- Carries one side of a van's rigid rear axle, from the gear case to the wheel hub. 3,000 a year.
- Datum: the tube's inner end. A flange neck joins it there. The hub's mounting face lies 484 mm out, on a flange welded round the tube's outer end, and the tube must stop 6 mm short of it, clear of the hub's pilot.
- A spring seat sits under it at 370 mm, and the spring's U-bolts pass over it. Shock absorber lugs straddle 266 mm, and a tab for a brake tee stands at 80 mm. Seat, lugs and tab are welded on. These neighbours are cut or bent to suit its outside.
- A turning half shaft, 25 mm in diameter, runs through it.
- Load: 4.9 kN at the spring seat, with the wheel 150 mm further out. Bounce adds and removes half of that, millions of times.
- Room: 70 mm across.
- Stones, salt and water.

The neighbours fix the length at 478 mm; diameter and wall are free. Inboard of the spring seat the bending is constant, 4.9 kN x 150 mm = 0.74 kN m, so the joint to the neck sees all of it.

That joint is a butt weld, which stands a swing of about 52 MPa for an endless life. A 60 x 8 tube swings by 49 MPa. With a 6 mm wall it would be 59 MPa, and the weld would crack in time. The fillet welds of seat, lugs and tab see no more bending and stand about 59 MPa. A stronger steel would not help, because the butt weld decides.

The 44 mm bore leaves 9.5 mm round the half shaft. S355 precision tube comes straight and welds well, so the part is only sawn square. The fits for gear case and hub are machined on its neighbours after welding.

The model, in CadQuery:

```python
"""Long axle tube."""

import cadquery as cq

TRACK = 1100
HUB_SEAT = -36
TUBE_D = 60
TUBE_T = 8
TUBE_INSET = 6
CASE_X = -95
CASE_H = 75
NECK_H = 50

WEB_X = TRACK / 2 + HUB_SEAT


def tube_length(side):
    return WEB_X - side * CASE_X - CASE_H - NECK_H - TUBE_INSET


result = (
    cq.Workplane("XY")
    .circle(TUBE_D / 2)
    .circle(TUBE_D / 2 - TUBE_T)
    .extrude(tube_length(1))
)
```
